On the chest of a 230 g robot, a lithium pack of 45 x 17 x 12 mm and 16 g must sit in front of the circuit board, come out by hand without tools, and be spared when the robot falls on its front. Measure from the middle of the board's four fixing holes, on its front face. The holes are at ±28 mm across and ±13.75 mm up and down. The board is 1.6 mm thick and has posts behind it, 4 mm high on a 4 mm chest frame, with screw pilots through both. Parts under the pack stand up to 5.2 mm high. One is the button of the Pico, the board's controller: 9.4 mm to the right, 5.1 mm up and 3.5 mm high, for a pen to reach when the pack is out. A balance plug 28.4 mm to the left, seen from the front, stands 9.8 mm high and must stay reachable. The pack's leads leave at its left end. A pack may swell by about 1 mm with age. Packs are changed daily in classrooms. We make 50 a year.

A fall must go past the pack into the posts. Four legs, 6.6 mm in diameter, stand over the board's holes and end 25.6 mm from its face. The pack, on two foam pads, ends at 22.8 mm and its doubled strap at 24.4 mm. That leaves 1.2 mm for swelling before anything but the tray touches the floor.

M2 x 12 screws sit deep in the legs, with seats 4.4 mm from the board, and so bite 6 mm: 4 mm of post and 2 mm of the frame behind.

The floor starts 6 mm off the board, clear of its parts. The pocket is 47 x 19 mm, 1 mm of play all round, and lies 9.5 mm to the right. This opens a bay on the left for the leads and for fingers at the balance plug. Notches in both long walls pass a 10 mm strap and widen to 21 mm for finger and thumb.

PLA, filament printed rim down: the legs grow upward, and sloped sides shorten the floor's bridge.

The model, in build123d:

```python
"""Battery tray. An open cradle on four legs, over the board's live parts. The legs stand on the chest's posts and take a forward fall past pack and board.
The pack is laid in from the front, onto two pads, with its leads toward the bay at -x. A strap holds it; finger and thumb lift it out at the notches.
With pack and strap out, a pen held aslant reaches the Pico's button through the gap in the floor."""

import math
from build123d import *

PLAY = 0.2  # added to the width of the bridging steps under the screws' seats
LAYER = 0.2
LEAD_IN = 0.5
EDGE = 0.4  # broken edges
CLEAR = 2.3
SINK_D = 4.3
POST_PITCH = (56, 27.5)
PACK = (45, 17, 12)
PACK_PLAY = 1
PACK_X = 9.5  # off centre, which leaves a bay for a finger between the pack and the balance plug
PACK_SWELL = 1.2  # a pack may grow by so much before its strap stands out of the tray
PAD = (14, 8, 5)
PAD_SQUEEZE = 1.4
STRAP_T = 0.8
TRAY_AIR, TRAY_FLOOR, TRAY_WALL = 6, 1.2, 2
PAD_Z = TRAY_AIR + TRAY_FLOOR
PACK_Z = PAD_Z + PAD[2] - PAD_SQUEEZE
TRAY_TOP = PACK_Z + PACK[2] + 2 * STRAP_T + PACK_SWELL
TRAY_LEG_D, TRAY_SEAT, TRAY_GABLE = 6.6, 4.4, 4.5
TRAY_HALF, BAR_TOP = PACK[1] / 2 + PACK_PLAY + TRAY_WALL, PAD_Z + TRAY_GABLE  # outside of the walls; top of the bars that the strap goes round
STRAP_WAY, FINGER_GAP = 11, 21  # notches in the walls: their width at the bars and at the rim


def block(xs, ys, zs, mode=Mode.ADD):
    """A box between two x, two y and two z."""
    with Locations(tuple(sum(pair) / 2 for pair in (xs, ys, zs))):
        Box(*(abs(b - a) for a, b in (xs, ys, zs)), mode=mode)


def both(half):
    return (-half, half)


def pairs(points):
    """Each point and its mirror image across x = 0."""
    return [(side * x, y) for x, y in points for side in (1, -1)]


def outline(points, mode=Mode.ADD):
    """A polygon through points in either order."""
    turn = sum(a[0] * b[1] - a[1] * b[0] for a, b in zip(points, points[1:] + points[:1]))
    Polygon(*(points if turn > 0 else points[::-1]), align=None, mode=mode)


def symmetric(half):
    outline(half + [(-x, y) for x, y in half[::-1]])


def band(half, low, high, radius=0, mode=Mode.ADD):
    """A rectangle that is centred across and runs from low to high."""
    with Locations((0, (low + high) / 2)):
        if radius:
            RectangleRounded(2 * half, abs(high - low), radius, mode=mode)
        else:
            Rectangle(2 * half, abs(high - low), mode=mode)


def holes(points, d, plane=Plane.XY, depth=100):
    """Holes square to a plane, to that depth on either side of it."""
    with Locations(*[plane * Pos(*point) for point in points]):
        Cylinder(d / 2, 2 * depth, mode=Mode.SUBTRACT)


def bosses(points, size, z):
    with Locations(*[(x, y, z + size[1] / 2) for x, y in points]):
        Cylinder(size[0] / 2, size[1])


def flare(face, size, at=(0, 0), edge=LEAD_IN):
    """Lead-in of a rectangular opening in face, whose normal points into the piece."""
    with BuildSketch(face) as opening:
        with Locations(at):
            Rectangle(*(side + 2 * edge for side in size))
    extrude(opening.sketch, amount=edge, taper=45, mode=Mode.SUBTRACT)


def below(z):
    """The plane at z, with its normal downward and its y axis kept."""
    return Plane((0, 0, z), x_dir=(-1, 0, 0), z_dir=(0, 0, -1))


def rim(part, end):
    """Outer edges of the top (-1) or bottom (0) face."""
    return part.faces().sort_by(Axis.Z)[end].outer_wire().edges()


POSTS = pairs([(POST_PITCH[0] / 2, end * POST_PITCH[1] / 2) for end in (1, -1)])

half_l, half_w = PACK[0] / 2 + PACK_PLAY, TRAY_HALF - TRAY_WALL
floor, stop, mouth_face = half_w - TRAY_GABLE, PACK_X - half_l - TRAY_WALL, below(TRAY_TOP)
with BuildPart() as tray:
    with BuildSketch(Plane.XY.offset(TRAY_AIR)):
        with Locations((PACK_X, 0)):
            RectangleRounded(2 * (half_l + TRAY_WALL), 2 * TRAY_HALF, TRAY_WALL)
        with GridLocations(0, half_w + TRAY_HALF, 1, 2):
            Rectangle(POST_PITCH[0], TRAY_WALL)
        for x, y in POSTS:
            with Locations((x, 0)):
                band(TRAY_LEG_D / 2, math.copysign(half_w, y), y)
        with Locations(*POSTS):
            Circle(TRAY_LEG_D / 2)
    extrude(amount=TRAY_TOP - TRAY_AIR)
    chamfer(rim(tray, -1), EDGE)
    bosses(POSTS, (TRAY_LEG_D, TRAY_AIR), 0)
    with BuildSketch(Plane.YZ.offset(PACK_X)):
        symmetric([(floor, PAD_Z), (half_w, BAR_TOP), (half_w, TRAY_TOP)])
    extrude(amount=half_l, both=True, mode=Mode.SUBTRACT)
    flare(mouth_face, (2 * half_l, 2 * half_w), (-PACK_X, 0))
    block((stop, PACK_X - PACK[0] / 2), both(floor), (TRAY_AIR, TRAY_TOP), Mode.SUBTRACT)  # for the leads, between two stops
    block(((TRAY_LEG_D - POST_PITCH[0]) / 2, stop), both(TRAY_HALF), (BAR_TOP, TRAY_TOP), Mode.SUBTRACT)  # the bay's open sides
    block([PACK_X + x for x in both(STRAP_WAY / 2)], both(TRAY_HALF), (TRAY_AIR, PAD_Z), Mode.SUBTRACT)
    with BuildSketch(Plane.XZ):
        with Locations((PACK_X, 0)):
            symmetric([(STRAP_WAY / 2, BAR_TOP), (FINGER_GAP / 2, TRAY_TOP)])
    extrude(amount=TRAY_HALF, both=True, mode=Mode.SUBTRACT)
    holes(POSTS, CLEAR)
    holes(POSTS, SINK_D, Plane.XY.offset(TRAY_TOP), TRAY_TOP - TRAY_SEAT)
    for layers, width in ((1, SINK_D), (2, CLEAR + PLAY)):  # two steps, so that each screw's seat bridges past its hole
        with BuildSketch(*[Plane((*post, TRAY_SEAT)) for post in POSTS]):
            Circle(SINK_D / 2)
            Rectangle(CLEAR + PLAY, width, mode=Mode.INTERSECT)
        extrude(amount=-layers * LAYER, mode=Mode.SUBTRACT)

result = tray.part
```
